- Job: guide the release button of a prosthetic leg's liner lock, and set both ends of the latch's travel.
- Datum: a flat seat of 17 mm diameter on the lock body, distances outward along the latch axis.
- Lock body: an M14 x 1 threaded hole, 8 mm deep, behind the seat.
- Latch: 11.85 mm in diameter. At rest its shoulder must stop at -6.5. A 6 mm stem runs from there out to +11.5.
- Button: 11.5 mm in diameter, on the stem from +11.5 to +24. It must stop after 1.4 mm of inward travel.
- A spring holds the latch outward with 10 N, rising to 12 N when pressed.
- Room: the socket's base passes 10.5 mm from the axis.
- Finger use many times a week, in rain and sweat; 150 needed yearly.

Both stops can come from one turned piece. Its threaded end reaches 6.5 mm into the lock, and its end face is where the latch's shoulder rests. At the outer end a 12 mm bore, 5.9 mm deep, takes the button. The floor of that bore lies at +10.1, so the button lands on it after 1.4 mm.

Between them a 6.2 mm bore guides the stem with 0.2 mm of play. The body is 16 mm across, which fits the 17 mm seat and stays 2.5 mm clear of the socket. It is 16 mm long, so the button still stands 8 mm proud for the finger.

The loads are only finger loads, so 6061-T6 is enough, and anodising keeps sweat off it. A thread relief lets the shoulder close on the seat.

CAD program (build123d, mm):

```python
"""Button guide.

z runs inward along the latch axis, and the seat on the lock body lies at z = -21.5: a point d outward of the seat is at z = -21.5 - d.
"""

import math
from build123d import *

FINE = 1.0
LATCH_TRAVEL = 1.4
LATCH_ENDS = (-15, 10)
STEM_D = 6
STEM_END = -33
GUIDE_D, GUIDE_THREAD, GUIDE_SEAT, GUIDE_END = 16, 14, -21.5, -37.5
BUTTON_D = 11.5
ON = (Align.CENTER, Align.CENTER, Align.MIN)
Z = Vector(0, 0, 1)


def outline(corners):
    """A face through corners (u, v) or (u, v, radius)."""
    face = Face(Wire.make_polygon([c[:2] for c in corners]))
    for u, v, radius in (c for c in corners if len(c) > 2 and c[2]):
        face = face.fillet_2d(radius, [face.vertices().sort_by_distance((u, v, 0))[0]])
    return face


def lathed(corners):
    """The half section (radius, z) of a round piece."""
    return Plane.XZ * outline(corners)


def hole(at, along, d, depth):
    with Locations(Plane(at, z_dir=along)):
        Cylinder(d / 2, depth, align=ON, mode=Mode.SUBTRACT)


def stud(size, shoulder, end, pitch):
    """The line of a threaded end, from its shoulder through the relief to its tip."""
    way, root = math.copysign(1, end - shoulder), size / 2 - 0.7 * pitch
    relief = shoulder + way * 1.5 * pitch
    return [(root, shoulder), (root, relief), (size / 2, relief), (size / 2, end - way * 0.7 * pitch), (root, end)]


def solid_round(line):
    return lathed([(0, line[0][1]), *line, (0, line[-1][1])])


GUIDE_OUTSIDE = [(GUIDE_D / 2 - 1.2, GUIDE_END), (GUIDE_D / 2, GUIDE_END + 1.2), (GUIDE_D / 2, GUIDE_SEAT), *stud(GUIDE_THREAD, GUIDE_SEAT, LATCH_ENDS[0], FINE)]
GUIDE_BORES = (STEM_D + 0.2, BUTTON_D + 0.5)

with BuildPart() as guide:
    revolve(solid_round(GUIDE_OUTSIDE), Axis.Z)
    hole((0, 0, GUIDE_END), Z, GUIDE_BORES[0], LATCH_ENDS[0] - GUIDE_END)
    hole((0, 0, GUIDE_END), Z, GUIDE_BORES[1], STEM_END + LATCH_TRAVEL - GUIDE_END)

result = guide.part
```
